Inside a toy robot's head, a gear turns a lit propeller and carries current to its lamps. Datum: z up from the floor on the propeller's axis.

- Driven at 4 to 1 by a 10-tooth pinion, module 0.5, profile shift +0.3, on an axis 12.5 mm away, at z 139.6–144.6.
- Output 800 rpm; 5 N mm if the propeller is held.
- Below it, a frame has a 3.2 mm bore from z = 136.6 to 140 and supports the gear at z = 140.
- Above it, the head's crown has a bearing for the stem, 7.15 mm inside and 10 mm outside. Its lower end, at z = 150.6, keeps the gear from being pulled up.
- From above comes the propeller's hollow stem, 6.6 mm across, ending at z = 144.3. It has a 1.8 mm slot along x and a 2.2 mm cross hole along y at z = 146.6.
- It carries two slip rings, 11 × 16 × 0.3 mm, each with an inward tag. Their outer faces lie at z = 141.7 and 144.3, and a lead runs from each into the stem.
- A child may lift the 320 g toy by its propeller.
- 200,000 a year.

Glue has to hold the slip rings, and acetal hardly bonds, so the gear is moulded in PA6. The tooth force is only 5 / 10 = 0.5 N, and nylon carries that easily.

The gear has 40 teeth, shifted by −0.3 to suit the pinion, and is 2 mm thick. A 10.9 mm step on both faces centres the rings, and notches take their tags so that they can't turn. The rings end 8 mm from the axis, and the pinion passes at 9.35.

A hub 10 mm across and 6 mm high receives the stem. A 1.7 mm key fits the stem's slot and takes the torque. A 2 mm hole through the hub takes a spring pin, which holds the propeller when the toy hangs from it. The hub then rises 0.3 mm and bears against the crown's bearing. A channel opposite the key, with a small hole through the web, leads the wires from both rings into the stem.

Below, a 2.9 mm pivot runs in the frame, and a 4.2 mm shoulder carries the weight. Only the cross hole needs a slide in the mould.

CAD program (CadQuery, mm):

```python
"""Propeller gear."""

from math import acos, cos, degrees, pi, radians, sin, tan
import cadquery as cq

DRAFT = 1.0
PIN_DRAFT = 0.6
GAP = 0.1  # between mouldings that lie in each other
PIN_D = 2
MODULE, SHIFT, BACKLASH = 0.5, 0.3, 0.06
WHEEL_TEETH = 40
STEM_SEAT = (6.6, 6)
STEM_SLOT = 1.8
FRAME_Z = (136.6, 138)
PROPELLER_GEAR_Z, PIVOT_D, PIVOT_SEAT = (142, 144), 3, 140
RING, RING_T, RING_TAG = (11, 16), 0.3, (4.2, 0.8)  # the solder tag: its inner end and half width
STEM_END = PROPELLER_GEAR_Z[1] + RING_T
CROSS_PIN, CROSS_PIN_Z = 10, STEM_END + 2.3  # ISO 8752 2 x 10


def slope(angle):
    return tan(radians(angle))


def around(radius, angle):
    return radius * cos(radians(angle)), radius * sin(radians(angle))


def slab(x0, x1, y0, y1, root, tip, draft=DRAFT):
    """A rectangle, given at the tip, that widens toward its root."""
    grow = abs(tip - root) * slope(draft)
    return (
        cq.Workplane("XY", origin=((x0 + x1) / 2, (y0 + y1) / 2, root))
        .rect(x1 - x0 + 2 * grow, y1 - y0 + 2 * grow)
        .workplane(offset=tip - root)
        .rect(x1 - x0, y1 - y0)
        .loft(ruled=True)
    )


def post(root, tip, d, draft=PIN_DRAFT):
    """A boss or a core pin along Z, d across at its tip."""
    length = abs(tip - root)
    return cq.Solid.makeCone(d / 2 + length * slope(draft), d / 2, length, cq.Vector(0, 0, root), cq.Vector(0, 0, tip - root))


def spur(teeth, shift, z0, z1, module=MODULE):
    """An involute gear of 20 degrees with round roots and a tooth on +X."""
    pitch = module * teeth / 2
    base, root, tip = pitch * cos(radians(20)), pitch + module * (shift - 1.25), pitch + module * (shift + 1)
    thick = module * (pi / 2 + 2 * shift * slope(20)) - BACKLASH * module / MODULE

    def half(r):
        angle = acos(min(base / r, 1))
        return degrees(thick / (2 * pitch) + slope(20) - radians(20) - tan(angle) + angle)

    foot = root + 0.3 * module
    flank = [base, (2 * base + tip) / 3, tip]
    profile = cq.Workplane("XY", origin=(0, 0, z0)).moveTo(*around(foot, -half(base)))
    for k in range(teeth):
        middle, after = k * 360 / teeth, (k + 1) * 360 / teeth
        up, down = ([around(r, middle + side * half(r)) for r in flank] for side in (-1, 1))
        profile = (
            profile.lineTo(*up[0])
            .threePointArc(up[1], up[2])
            .lineTo(*down[2])
            .threePointArc(down[1], down[0])
            .lineTo(*around(foot, middle + half(base)))
            .threePointArc(around(root, (middle + after) / 2), around(foot, after - half(base)))
        )
    return profile.close().extrude(z1 - z0)


low, high = PROPELLER_GEAR_Z
seat_d, seat = STEM_SEAT

# centres the slip rings
hub = cq.Workplane("XY", origin=(0, 0, low - RING_T)).circle((RING[0] - 0.1) / 2).extrude(STEM_END - low + RING_T)
cross_hole = cq.Workplane("XZ", origin=(0, 0, CROSS_PIN_Z)).circle(PIN_D / 2).extrude(6, both=True)

gear = (
    spur(WHEEL_TEETH, -SHIFT, low, high)
    .union(hub)
    .union(post(STEM_END, STEM_END + seat, CROSS_PIN))
    .union(post(low, PIVOT_SEAT, 4.2, 2))
    .union(post(PIVOT_SEAT, FRAME_Z[0] + 0.2, PIVOT_D - 0.1))
    .cut(post(STEM_END + seat, STEM_END, seat_d + GAP))
    .cut(post(STEM_END, low - 1, 2))
    .cut(cross_hole)
    .cut(post(STEM_END + seat, STEM_END + seat - 0.4, seat_d + GAP, 45))  # lead-in
    .union(slab(2.2, 4, 0.05 - STEM_SLOT / 2, STEM_SLOT / 2 - 0.05, STEM_END, STEM_END + seat - 1.5))  # key
)

# way for the wires
gear = gear.cut(slab(-5.3, -2, -1.1, 1.1, STEM_END + seat, STEM_END))
gear = gear.cut(cq.Workplane("XY", origin=(-3, 0, low - 1)).circle(0.7).extrude(STEM_END - low + 1))

# the rings' tags key them
tag, half_width = RING_TAG[0] - 0.15, RING_TAG[1] + GAP
notch = cq.Workplane("XY").box(6 - tag, 2 * half_width, RING_T, centered=(False, True, False))
for z in (low - RING_T, high):
    gear = gear.cut(notch.translate((-6, 0, z)))

result = gear
```
